Two of these pins, one on each side, carry a small camera head that is tilted by hand and must stay where it is put. Distances are from the head's middle along the tilt axis. The head's ABS side wall is at 9.95 mm, with a 2.55 mm hole that runs in to 7.5 mm. The fixed cheek reaches from 10.15 to 13.6 mm with a 3.25 mm bore; from its outer face a 4.66 mm seat, 1.5 mm deep, holds an O-ring of 3 x 1 mm that gives the friction. The pin goes in from outside, turns with the head, and has to keep the ring in. A folded motor passes at 18.8 mm. A 20 N push on the head's face, held by its stop, puts 47 N on the axis, shared by both pins. That makes 200,000 pins a year.

The pin is fixed in the head and turns in the cheek, so it steps up in diameter from the inside out. It is injection moulded in ABS, which solvent cement joins to the head.

- Spigot: 2.4 mm, from 7.7 mm outward, cemented in the head's hole.
- Axle: 3 mm, in the cheek's bore and the O-ring. Its shoulder stops on the head's wall, so the depth needs no gauge. The ring's 1 mm cord has 0.83 mm of room, a squeeze of 17%.
- Neck: 6.4 mm, starting 0.1 mm outside the cheek. It covers the ring's seat and keeps the ring in.
- Cap: 8.2 mm, ending at 17.2 mm, clear of the folded motor.

With 23.5 N on each pin and about 1.2 mm from the head's wall to the middle of the bore, the spigot sees 28 / 1.36 = 21 MPa, about half of what ABS bears. A metal pin isn't needed.

CAD program (build123d, mm):

```python
"""Trunnion. Along z, which is the distance from the middle of the head."""

import math
from build123d import *

PLAY = 0.1  # between mouldings that meet
HEAD_W = 19.9
CHEEK_X1 = 13.6
CAP_D, CAP_NECK_D, CAP_X, CAP_T = 8.2, 6.4, 17.2, 1.8
AXLE_D = 3
SPIGOT_D = 2.4
AXLE_X = 7.7
ADD = Mode.ADD
ON_FLOOR = (Align.CENTER, Align.CENTER, Align.MIN)


def tan(degrees):
    return math.tan(math.radians(degrees))


def pins(places, d, start, end, mode=ADD, draft=0.6, plane=Plane.XY):
    """Round bosses or holes, of diameter d at the start and narrower at the end."""
    way, length = math.copysign(1, end - start), abs(end - start)
    with Locations(*[Plane(plane.from_local_coords((x, y, start)), x_dir=plane.x_dir, z_dir=plane.z_dir * way).location for x, y in places]):
        if draft:
            Cone(d / 2, d / 2 - length * tan(draft), length, align=ON_FLOOR, mode=mode)
        else:
            Cylinder(d / 2, length, align=ON_FLOOR, mode=mode)


with BuildPart() as pin:
    pins([(0, 0)], CAP_D, CAP_X - CAP_T, CAP_X, draft=0)
    chamfer(pin.edges().group_by(Axis.Z)[-1], 0.4)
    pins([(0, 0)], CAP_NECK_D, CHEEK_X1 + PLAY, CAP_X - CAP_T, draft=0)
    pins([(0, 0)], AXLE_D, HEAD_W / 2 - 0.03, CHEEK_X1 + PLAY, draft=0)  # its shoulder stops on the housing
    pins([(0, 0)], SPIGOT_D, AXLE_X, HEAD_W / 2, draft=0)
    chamfer(pin.edges().group_by(Axis.Z)[0], 0.3)

result = pin.part
```
